The cabinet of a plastic welding press has a pair of doors in its left side, in an opening 550 mm high. We need the member that closes the frame above and below them: two a machine, 400 a year, one part for both places if possible.

It spans 950 mm between corner legs 50 mm square. Positions are from its middle and its outside face:
- Door pivots with M6 threads: ±458 mm, 10 mm deep.
- Magnetic catches below, interlock switches above: ±90 mm, 33 mm deep, each on two M4 screws 40 mm apart.

All of these sit on the side that faces the doorway. Nobody can reach behind them once the frame is closed.

The upper member also carries a stay of the sliding table, 54 mm off its middle. Allow 1,000 N there, with a laden tray pulled out. Indoor workshop.

The part has to bridge 950 mm, carry 1,000 N near its middle and hold door fittings whose back can't be reached. I use 50 x 50 x 2.5 mm square tube in S235, sawn to length, welded between the legs and powder coated with the cabinet. At 50 mm it lies flush with the legs.

The stay bends it by 1,000 x 421 x 529 / 950 = 234,000 N mm. Over about 6,300 mm³ at a switch hole that is 37 N/mm², far below the steel's 235.

A 2.5 mm wall would hold only two and a half turns of an M6 thread, so the holes are for rivet nuts: two of 9 mm for the pivots and four of 6 mm for catches or switches. The pivot holes end 5.5 mm from the outside face, clear of the tube's 4 mm corner radius.

All holes are symmetrical about the middle. Turned over, the same part fits above and below.

The model, in FreeCAD:

```python
"""Left rail. The origin is in the middle of the tube; +Y faces the doorway, and the outside face is z = 25."""

import FreeCAD as App
import Part
from FreeCAD import Vector


def grid(us, vs):
    return [(u, v) for u in us for v in vs]


def both(u):
    return (-u, u)


RIVET_HOLE = {4: 6, 5: 7, 6: 9, 8: 11}
BASE_D = 1050
TUBE, TUBE_WALL, TUBE_R = 50, 2.5, 4
OPEN_D = BASE_D - 2 * TUBE
DOOR_GAP = 3
PIVOT_IN = 14
PIVOT_BACK = 10
CATCH_X = 90
CATCH_BACK = 33
CATCH_PITCH = 40


def square_bar(length, size, r):
    """Along X about its middle, with its long edges rounded."""
    bar = Part.makeBox(length, size, size, Vector(-length / 2, -size / 2, -size / 2))
    return bar.makeFillet(r, [e for e in bar.Edges if e.BoundBox.XLength > length / 2])


def square_tube(length):
    """Along X about its middle."""
    outside = square_bar(length, TUBE, TUBE_R)
    inside = square_bar(length, TUBE - 2 * TUBE_WALL, TUBE_R - TUBE_WALL)
    return outside.cut(inside)


def holes(d, at):
    """Through the +Y wall, at (x, z) points."""
    return [Part.makeCylinder(d / 2, TUBE / 2, Vector(x, 0, z), Vector(0, 1, 0)) for x, z in at]


def pivot_x(opening):
    return opening / 2 - DOOR_GAP - PIVOT_IN


opening = OPEN_D

rail = square_tube(opening)
pivots = holes(RIVET_HOLE[6], grid(both(pivot_x(opening)), (TUBE / 2 - PIVOT_BACK,)))
catches = holes(RIVET_HOLE[4], [(x + dx, TUBE / 2 - CATCH_BACK) for x, dx in grid(both(CATCH_X), both(CATCH_PITCH / 2))])

result = rail.cut(pivots + catches)
Part.show(result)
```
